This fitting ends the fixed half of a folding drone arm. Datum: centre of the joint face, x outward, z up.

A 40 mm tube enters from behind, ends at x −15 and has 3 mm horizontal cross holes at x −27.5 and −64.5. The swinging half turns 90° down on a 6 mm cross pin at (−6, −22). Its knuckle is 24.6 mm wide with a 6 mm radius, and a round-topped tongue of that width enters 5 mm behind the face. When it hangs, its heel must rest on a flat under the fitting, back to x −17.

A latch lever turns on a 5 mm cross pin at (−5.5, 32) and straddles 14.4 mm. Its link, a 4 mm rod on the middle plane, is anchored on the swinging half at (6, 33) and, during assembly, needs room up to 4 mm behind the face before the lever's pin goes in. At 2 g the hinge pin is pulled outward with 3.7 kN while the faces press together. The latch pulls its own pin with 2.0 kN. Leads need a 20 mm passage. Outdoors; 600 a year.

The hinge pull shapes the front. An arch 25 mm wide admits knuckle and tongue, and its legs form two ears, each 9 mm thick. The pin bears on them with 3700 / (2 × 9 × 6) = 34 MPa. For 28 mm behind the face the keel is 32 mm wide, broader than the arch, so both ears are rooted in solid metal with 3.2 mm blends. Between the blends lies the flat for the heel.

On top, a 14 mm wide lug carries the lever pin, split by a 4.6 mm slot.

Behind, a 43 mm round body holds the tube over 63 mm. It is slit underneath and pinched by two M3 screws in a 13 mm lug. Side holes match the tube's, so a pin can fix its angle. The face is open to 20 mm for the leads, but they must part round that pin.

It is milled from 7075-T6 block and hard anodised. Hinge and lever holes are reamed in one set-up, which keeps them parallel.

The part in CadQuery (millimetres):

```python
"""Inner sleeve."""

import math
import cadquery as cq

M3 = 3
M3_CLEAR = 3.4
M3_SEAT = 6  # spot face for an ISO 4762 head
LEAD_IN = 0.4
SLIT = 1.5
SAW_D = 63  # the slitting saw leaves its arc at the end of each slit
ARM_D = 40
TUBE_PLAY = 0.1  # bores over the stock tube, which is bought within 0.05
SIDE_HOLE_D = 3
SLEEVE_D = 43
INNER_L = 78
INNER_SEAT = 15
KEEL, RIB_ROOT_R, TOE_R = 22, 8.5, 3.2  # land and blends that the cutters leave along the lugs
LUG_W, LUG_DEPTH, LUG_L, LUG_CORNER = 13, 29, 22, 1.5
PINCH_Z, PINCH_EDGE, PINCH_SEAT = -25, 5, 5.5
WINDOW_L, WINDOW_W, WINDOW_Z = 14, 3.5, 10.5
INNER_WINDOW_X = -46
SIDE_HOLE_PITCH = 37
SLIT_L = 22  # travel of the saw's centre into a sleeve
EAR_R, ARCH_W, ARCH_DEPTH = 6, 25, 12.5
HINGE = (-EAR_R, -KEEL)
PASSAGE_D = 20
ANVIL_W = 32  # under the fork's length the keel is broader than the arch, so that both ears are rooted in it
PIN_D = 6
FORK_W, FORK_GAP, FORK_R, FORK_L, FORK_FLOOR = 14, 4.6, 5.5, 28, 22.5
PIVOT, ANCHOR = (-FORK_R, 32), (6, 33)  # the lever's pin on this part; the link's on the swinging half, higher, for more travel past dead centre
LEVER_PIN_D = 5
INNER_PINCH = (PINCH_EDGE - INNER_L, LUG_L - PINCH_EDGE - INNER_L)
INNER_HOLES = (INNER_WINDOW_X - SIDE_HOLE_PITCH / 2, INNER_WINDOW_X + SIDE_HOLE_PITCH / 2)
SLIT_Z = 1 - ARM_D / 2 - SAW_D / 2  # the saw's centre, so that it breaks 1 into the bore


def across(width):
    """Side view (x, z), from which an extrusion by width lies centred across the sleeve."""
    return cq.Workplane("XZ", origin=(0, width / 2, 0))


def near(body, points, reach=1.0):
    """The edges along y that lie at the given (x, z) points."""
    return body.edges("|Y").filter(
        lambda e: any(math.dist((e.Center().x, e.Center().z), p) < reach for p in points)
    )


def pin_hole(point, d, width):
    """A hole along y through a piece of that width, with the chamfers at both mouths, to subtract."""
    r, end = d / 2, width / 2
    return (
        cq.Workplane("XY", origin=(point[0], 0, point[1]))
        .polyline([(0, -end), (r + LEAD_IN, -end), (r, LEAD_IN - end),
                   (r, end - LEAD_IN), (r + LEAD_IN, end), (0, end)])
        .close()
        .revolve(360, (0, 0), (0, 1))
    )


def pinch_holes(places, seat):
    """Spot face and clearance on the -y side of each place, thread on the other, to subtract."""
    thread = cq.Workplane("XZ").pushPoints(places).circle(M3 / 2).extrude(-2 * seat)
    clearance = cq.Workplane("XZ").pushPoints(places).circle(M3_CLEAR / 2).extrude(seat)
    spot = cq.Workplane("XZ", origin=(0, -seat, 0)).pushPoints(places).circle(M3_SEAT / 2).extrude(seat)
    return thread.union(clearance).union(spot)


def sleeve_section(length, under=LUG_W, fork=False):
    """A length of sleeve: the round, the rib underneath and, if asked, the rib of the fork on top."""
    # the round starts at the bottom, so that its seam vanishes in the rib
    end = cq.Plane(origin=(0, 0, 0), xDir=(0, 0, -1), normal=(1, 0, 0))
    section = (
        cq.Workplane(end).circle(SLEEVE_D / 2).extrude(-length)
        .union(cq.Workplane("YZ").center(0, -LUG_DEPTH / 2).rect(under, LUG_DEPTH).extrude(-length))
    )
    if fork:
        height = ANCHOR[1] + FORK_R + 1
        section = section.union(cq.Workplane("YZ").center(0, height / 2).rect(FORK_W, height).extrude(-length))
    return (
        section.edges("|X")
        .filter(lambda e: abs(math.hypot(e.Center().y, e.Center().z) - SLEEVE_D / 2) < 0.01 and abs(e.Center().z) > 1)
        .fillet(RIB_ROOT_R)
    )


def under_lug():
    """What is cut from the rib to leave the pinch lug at the sleeve's end."""
    end, inner, low = -INNER_L, LUG_L - INNER_L, -LUG_DEPTH - 10
    cut = (
        across(2 * SLEEVE_D)
        .polyline([(end - 5, -KEEL), (end, -KEEL), (end, -LUG_DEPTH), (inner, -LUG_DEPTH),
                   (inner, -KEEL), (1, -KEEL), (1, low), (end - 5, low)])
        .close()
        .extrude(2 * SLEEVE_D)
    )
    cut = near(cut, [(end, -LUG_DEPTH), (inner, -LUG_DEPTH)]).fillet(LUG_CORNER)
    return near(cut, [(inner, -KEEL)]).fillet(TOE_R)


def over_fork(centre):
    """What is cut from the top rib to leave a round eye with a sloping back."""
    x, z = centre
    toe = (4 - FORK_L, KEEL)
    lean = math.atan2(z - toe[1], abs(toe[0] - x)) + math.asin(FORK_R / math.dist(toe, centre))
    touch = (x - FORK_R * math.sin(lean), z + FORK_R * math.cos(lean))
    front, top = x + FORK_R, z + 2 * FORK_R
    cut = (
        across(2 * SLEEVE_D)
        .moveTo(front, z)
        .lineTo(front + 2, z)
        .lineTo(front + 2, top)
        .lineTo(-FORK_L - 2, top)
        .lineTo(-FORK_L - 2, KEEL)
        .lineTo(*toe)
        .lineTo(*touch)
        .threePointArc((x, z + FORK_R), (front, z))
        .close()
        .extrude(2 * SLEEVE_D)
    )
    return near(cut, [toe]).fillet(TOE_R)


# the keel broadens where it carries the ears and the heel meets it
sleeve = (
    sleeve_section(INNER_L)
    .union(sleeve_section(FORK_L, ANVIL_W, fork=True))
    .cut(under_lug())
    .cut(over_fork(PIVOT))
)

# the legs of the arch are the hinge's ears
ears = (
    across(SLEEVE_D)
    .moveTo(0, 0)
    .lineTo(0, -KEEL)
    .threePointArc((-EAR_R, -KEEL - EAR_R), (-2 * EAR_R, -KEEL))
    .lineTo(-2 * EAR_R, 0)
    .close()
    .extrude(SLEEVE_D)
)

# each ear blends into the keel
root = (
    across(ANVIL_W)
    .moveTo(0, -KEEL)
    .threePointArc((-EAR_R, -KEEL - EAR_R), (-2 * EAR_R, -KEEL))
    .lineTo(-4 * EAR_R, -KEEL)
    .lineTo(-4 * EAR_R, EAR_R - KEEL)
    .lineTo(0, EAR_R - KEEL)
    .close()
    .extrude(ANVIL_W)
)
root = near(root, [(-2 * EAR_R, -KEEL)]).fillet(TOE_R)
sleeve = sleeve.union(ears).union(root)

# between the blends the land for the heel is flat
land = cq.Workplane("XY").box(FORK_L, ARCH_W, EAR_R).translate((-FORK_L / 2, 0, -KEEL - EAR_R / 2))
sleeve = sleeve.cut(land)

# the arch with its lead-in: round above the axis, straight below
half = ARCH_W / 2
arch_top = (
    cq.Workplane("XY")
    .polyline([(0, 0), (0, half + LEAD_IN), (-LEAD_IN, half), (-ARCH_DEPTH, half), (-ARCH_DEPTH, 0)])
    .close()
    .revolve(180, (0, 0), (1, 0))
)
arch_legs = (
    cq.Workplane("XY")
    .polyline([(0, half + LEAD_IN), (-LEAD_IN, half), (-ARCH_DEPTH, half),
               (-ARCH_DEPTH, -half), (-LEAD_IN, -half), (0, -half - LEAD_IN)])
    .close()
    .extrude(-SLEEVE_D)
)
sleeve = sleeve.cut(arch_top.union(arch_legs))

# the passage and the seat of the tube
bore_r = (ARM_D + TUBE_PLAY) / 2
bore = (
    cq.Workplane("XZ")
    .polyline([(0, 0), (0, PASSAGE_D / 2), (-INNER_SEAT, PASSAGE_D / 2), (-INNER_SEAT, bore_r),
               (LEAD_IN - INNER_L, bore_r), (-INNER_L, bore_r + LEAD_IN), (-INNER_L, 0)])
    .close()
    .revolve(360, (0, 0), (1, 0))
)
sleeve = sleeve.cut(bore)

# four oblong windows, four side holes and the slot of the fork
windows = (
    across(2 * SLEEVE_D)
    .pushPoints([(INNER_WINDOW_X, -WINDOW_Z), (INNER_WINDOW_X, WINDOW_Z)])
    .slot2D(WINDOW_L, WINDOW_W)
    .extrude(2 * SLEEVE_D)
)
side_holes = (
    across(2 * SLEEVE_D)
    .pushPoints([(x, 0) for x in INNER_HOLES])
    .circle(SIDE_HOLE_D / 2)
    .extrude(2 * SLEEVE_D)
)
fork_slot = cq.Workplane("XY", origin=(0, 0, FORK_FLOOR)).rect(2 * FORK_L, FORK_GAP).extrude(SLEEVE_D)
sleeve = sleeve.cut(windows).cut(side_holes).cut(fork_slot)

sleeve = sleeve.cut(pin_hole(HINGE, PIN_D, SLEEVE_D)).cut(pin_hole(PIVOT, LEVER_PIN_D, FORK_W))
sleeve = sleeve.cut(pinch_holes([(x, PINCH_Z) for x in INNER_PINCH], PINCH_SEAT))

# what the slitting saw takes as its centre travels into the sleeve
saw_cut = (
    across(SLIT)
    .center((SLIT_L - SAW_D) / 2 - INNER_L, SLIT_Z)
    .slot2D(SLIT_L + 2 * SAW_D, SAW_D)
    .extrude(SLIT)
)
sleeve = sleeve.cut(saw_cut)

result = sleeve
```
